The top run of a rubber track passes over a roller beside the hull. I need the piece that holds the roller's axle off the hull's wall, one on each side, 200 a year.

Take the axle's line as zero and the wall's face as the back. The wall's face ends 9 mm below the axle's line. Two M10 threads are ready in the wall, 52 mm below the line and 22 mm to each side of it.

The axle's collar must seat on a face 25 mm out from the wall. Behind the collar it has a 14 mm locating shank, 6 mm long, then a 3.5 mm wide undercut and an M12 thread that ends 24 mm from the face. The space behind the wall can't be reached for a nut.

In reverse the track presses down on the roller with about 0.4 kN, 90 mm out from the wall. Expect rain, mud and vibration.

With no access behind the wall, the axle has to screw into the bracket itself, so I make a solid block. It is milled from 25 mm 6061-T6, light and easily tapped, and anodised black against the weather.

The wall's face stops short of the axle, so both bolts sit below it. The outline is a rounded triangle: 18 mm radius round the axle, 14 mm round each bolt. The load tips it outward about its lower edge: 0.4 kN × 90 mm = 36 N m. The bolts are 14 mm above that edge, so they share 2.6 kN, 1.3 kN each, which is light work for M10. Their holes are 11 mm.

A 14 mm counterbore, 7 mm deep, takes the axle's shank, so side load stays off the thread. The M12 thread runs through the other 18 mm and holds about 14 mm of the stud, more than one diameter, as aluminium needs.

CAD program (FreeCAD, mm):

```python
"""Roller bracket."""

import math
import FreeCAD as App
import Part
from FreeCAD import Vector

HULL_X = 225
DOUBLER_T = 5
DOUBLER_X = HULL_X + DOUBLER_T
ARM_X = 247
ARM_T = 8
FACE_X = ARM_X + ARM_T  # the axle's collar seats on this face
BLOCK_T = FACE_X - DOUBLER_X
BOLT_HOLE = 11
BRACKET_BOLTS = [(-22, -52), (22, -52)]
PIN_HOLE = 14
SHANK_L = 6


def polar(r, degrees, about=(0, 0)):
    return Vector(about[0] + r * math.cos(math.radians(degrees)), about[1] + r * math.sin(math.radians(degrees)), 0)


def wraps(wheels):
    """For circles (x, y, r) taken anticlockwise: the angles between which a taut band lies on each."""
    leaves = [math.degrees(math.atan2(b[1] - a[1], b[0] - a[0]) - math.acos((a[2] - b[2]) / math.dist(a[:2], b[:2]))) for a, b in zip(wheels, wheels[1:] + wheels[:1])]
    return [(leaves[k - 1], leaves[k - 1] + (leave - leaves[k - 1]) % 360) for k, leave in enumerate(leaves)]


def band(wheels, grow=0):
    """The face inside that band."""
    angles = wraps(wheels)
    arcs = [[polar(r + grow, a, (x, y)) for a in (start, (start + end) / 2, end)] for (x, y, r), (start, end) in zip(wheels, angles)]
    edges = [e.toShape() for arc, after in zip(arcs, arcs[1:] + arcs[:1]) for e in (Part.Arc(*arc), Part.LineSegment(arc[2], after[0]))]
    return Part.Face(Part.Wire(edges))


def holes(spots):
    """Round faces at (x, y, diameter)."""
    return [Part.Face(Part.Wire(Part.Circle(Vector(x, y, 0), Vector(0, 0, 1), d / 2).toShape())) for x, y, d in spots]


def bracket_outline():
    return band([(*BRACKET_BOLTS[0], 14), (*BRACKET_BOLTS[1], 14), (0, 0, 18)])


up = Vector(0, 0, BLOCK_T)
bracket = bracket_outline().extrude(up)
for hole in holes([(0, 0, 12)] + [(u, v, BOLT_HOLE) for u, v in BRACKET_BOLTS]):  # M12 for the axle
    bracket = bracket.cut(hole.extrude(up))
bracket = bracket.cut(Part.makeCylinder(PIN_HOLE / 2, SHANK_L + 1, Vector(0, 0, BLOCK_T - SHANK_L - 1)))

result = bracket
Part.show(result)
```
